On a wrist drive shaft of a robot, a gear and a ball bearing have to be held 6 mm apart, so that one circlip behind the gear secures both.

- Shaft: 25 mm for the 5 mm next to the bearing, then 24 mm under the gear.
- Bearing: 25 × 37 × 7. Its inner ring is 28.8 mm across at the face and turns with the shaft. Its outer ring turns at another speed.
- A DIN 472 circlip for the 37 mm bore, beside the outer ring, leaves an opening of 32 mm within its ring. Its two lugs reach further in, to about 28 mm.
- Gear hub: flat face, 60 mm across.
- Only light axial force, in oil mist.
- One per robot, 300 a year.

The force must go into the inner ring alone, and the spacer must not touch the circlip, which turns at another speed. That settles the outside. At 28.5 mm the spacer would stay within the inner ring's 28.8 mm face and clear the ring of the circlip by nearly 2 mm, but not the lugs: they reach in to about 28 mm and would rub on it. So it is 27 mm across, which leaves 0.5 mm to the lugs all round, or 0.4 mm where the spacer hangs to one side by the play in its bore. The wall is then 0.9 mm, which is enough for a light force.

The bore is 25.2 mm, so it slides over the 25 mm seat without a press. Its length is the 6 mm asked for. As the seat is only 5 mm long there, the gear bears on the spacer and not on the shaft's step.

It is turned from C45 tube and left soft, since nothing rubs on it. The outer edges are broken by only 0.1 mm, as so thin a wall has little face to spare beside the bearing's rounded corner. Those of the bore are drawn sharp, and must be broken by 0.1 to 0.2 mm as well, so that no burr tilts the bearing.

The model, in OpenSCAD:

```openscad
// Bearing spacer.

$fn = 96;

SLEEVE_4_X = -40;
ROOT_BEARING_X = -36;
WHEEL_5_END = SLEEVE_4_X - 2;

length = ROOT_BEARING_X - WHEEL_5_END;
diameter = 27;  // passes within the circlip's lugs, which reach in to about 28
bore = 25.2;
edge = 0.1;

// A sleeve, chamfered at both ends of its outside.
module sleeve(d, length, bore, edge) {
    rotate_extrude()
        polygon([
            [bore / 2, 0],
            [d / 2 - edge, 0],
            [d / 2, edge],
            [d / 2, length - edge],
            [d / 2 - edge, length],
            [bore / 2, length]
        ]);
}

sleeve(diameter, length, bore, edge);
```
